Design the cover that closes the electronics end of a splash-proof servo and carries away its transistors' heat. Depths are from the lower rim of the 40 x 20 mm housing. The housing has a lip of 38.34 x 18.34 mm, 1 mm deep, which must bottom in the cover and leave a 0.4 mm gasket gap outside it. A 36.4 x 16.4 mm circuit board with cut corners has its underside 3.7 mm down, and its transistors reach 4.6 mm. A soft 3 mm pad between them and the cover wants a squeeze of one fifth. Four M2 x 10 screws at (±17.6, ±7.6) from the centre enter the housing from below, sealed by O-rings, and their heads must not stand proud. The lead's grommet, with a soft neck 6.2 mm wide, reaches 0.9 mm down at one short end and seals when squeezed by 0.1 mm on each face. There are 10 mm of room below the rim. Plan for 1,500 a year.

Heat has to leave through the floor, so the cover is aluminium, 6061-T6, milled and anodised. The pad sets the floor's height: squeezed from 3 to 2.4 mm, it puts the inside 7.0 mm below the housing's rim. A 1.2 mm floor then ends the cover at 8.2 mm.

A rebate takes the housing's lip and bottoms on it, so screw torque cannot crush the gasket. Below it the walls are 1.4 mm thick.

The corners decide the inside shape. Screw heads 1.6 mm high sit flush in recesses of 2.6 mm radius. The board needs the room to come within 2 mm of the screw axes, and at full depth that would break into the recesses. The room therefore has a ledge: wide for the board down to 5 mm, then kept 3.4 mm from the axes down to the floor. This leaves 0.8 mm of metal beside each recess. A shallow notch in one end, 6 mm wide and down to 0.8 mm, takes the grommet and gives its neck that squeeze.

CAD program (build123d, mm):

```python
"""Bottom cover, as it sits under the housing.

Z points up from the housing's upper rim. The lower rim, from which the brief counts depths, is at Z = -18.
"""

import math
from build123d import *

LENGTH, WIDTH, CORNER_R = 40, 20, 1
MIDDLE_H = 18
JOINT_GAP = 0.4
LIP_INSET = 0.8
LIP_H = 1
LIP_R = 1.3
LIP_Z = -MIDDLE_H - LIP_H
SCREW_X, SCREW_Y, RECESS_R = 17.6, 7.6, 2.6
SCREW_AT = [(i * SCREW_X, j * SCREW_Y) for i in (1, -1) for j in (1, -1)]
M2_CLEAR = 2.2
SCREW_SEAL_ROOM_D = 3.2
SCREW_SEAL_ROOM_H = 0.4
BAY_X1 = 18.2
BAY_R = 2.1
POST_WALL = 2  # from a corner screw's axis to the room inside
BOTTOM_Z, BOTTOM_SEAT_Z, BOTTOM_EDGE = -26.2, -24.6, 0.3
COVER_WALL, COVER_LEDGE_Z, COVER_FLOOR_Z, COVER_POST = 1.4, -23, -25, 3.4
GROMMET_Z = -17.5
NECK_W = 6
NECK_H = 2.6


def level(z):
    return Plane.XY.offset(z)


def prism(outline, z0, z1, mode=Mode.ADD):
    """An outline extruded between two heights."""
    return extrude(level(min(z0, z1)) * outline, amount=abs(z1 - z0), dir=(0, 0, 1), mode=mode)


def rounds(d, places=((0, 0),)):
    with BuildSketch() as sketch:
        with Locations(*places):
            Circle(d / 2)
    return sketch.sketch


def case_outline(inset=0, radius=CORNER_R):
    with BuildSketch() as sketch:
        RectangleRounded(LENGTH - 2 * inset, WIDTH - 2 * inset, radius)
    return sketch.sketch


def room_outline(x0, x1, y, post, radius):
    """A room whose corners are cut off so that they stay post away from the case screws."""
    with BuildSketch() as sketch:
        with Locations(((x0 + x1) / 2, 0)):
            Rectangle(x1 - x0, 2 * y)
        cut = x1 + y - (SCREW_X + SCREW_Y - post * math.sqrt(2))
        if cut > 0:
            chamfer([v for v in sketch.vertices() if abs(v.X) > x1 - 1], cut)
        fillet(sketch.vertices(), radius)
    return sketch.sketch


def recess_outline():
    """The four corner recesses for screw heads, open to both faces."""
    with BuildSketch() as sketch:
        with Locations(*[(x + math.copysign(RECESS_R, x), y + math.copysign(RECESS_R, y)) for x, y in SCREW_AT]):
            RectangleRounded(4 * RECESS_R, 4 * RECESS_R, RECESS_R)
    return sketch.sketch


def cable_notch_outline():
    with BuildSketch() as sketch:
        with Locations((LENGTH / 2, 0)):
            Rectangle(2 * (LENGTH / 2 - BAY_X1 + 1), NECK_W)
    return sketch.sketch


def cover_room(post, inset=0, radius=BAY_R):
    x, y = LENGTH / 2 - COVER_WALL - inset, WIDTH / 2 - COVER_WALL - inset
    return room_outline(-x, x, y, post + inset, radius)


rim = -MIDDLE_H - JOINT_GAP
with BuildPart() as cover:
    prism(case_outline(), BOTTOM_Z, rim)
    chamfer(cover.edges().group_by(Axis.Z)[0], BOTTOM_EDGE)
    prism(recess_outline(), BOTTOM_Z, BOTTOM_SEAT_Z, Mode.SUBTRACT)
    # rebate, room for the board, notch, screw holes and the rooms for their seals
    prism(case_outline(LIP_INSET, LIP_R), LIP_Z, rim, Mode.SUBTRACT)
    prism(cover_room(POST_WALL), COVER_LEDGE_Z, rim, Mode.SUBTRACT)
    prism(cover_room(COVER_POST), COVER_FLOOR_Z, rim, Mode.SUBTRACT)
    prism(cable_notch_outline(), GROMMET_Z - NECK_H / 2, rim, Mode.SUBTRACT)
    prism(rounds(M2_CLEAR, SCREW_AT), BOTTOM_Z, rim, Mode.SUBTRACT)
    prism(rounds(SCREW_SEAL_ROOM_D, SCREW_AT), BOTTOM_SEAT_Z, BOTTOM_SEAT_Z + SCREW_SEAL_ROOM_H, Mode.SUBTRACT)

result = cover.part
```
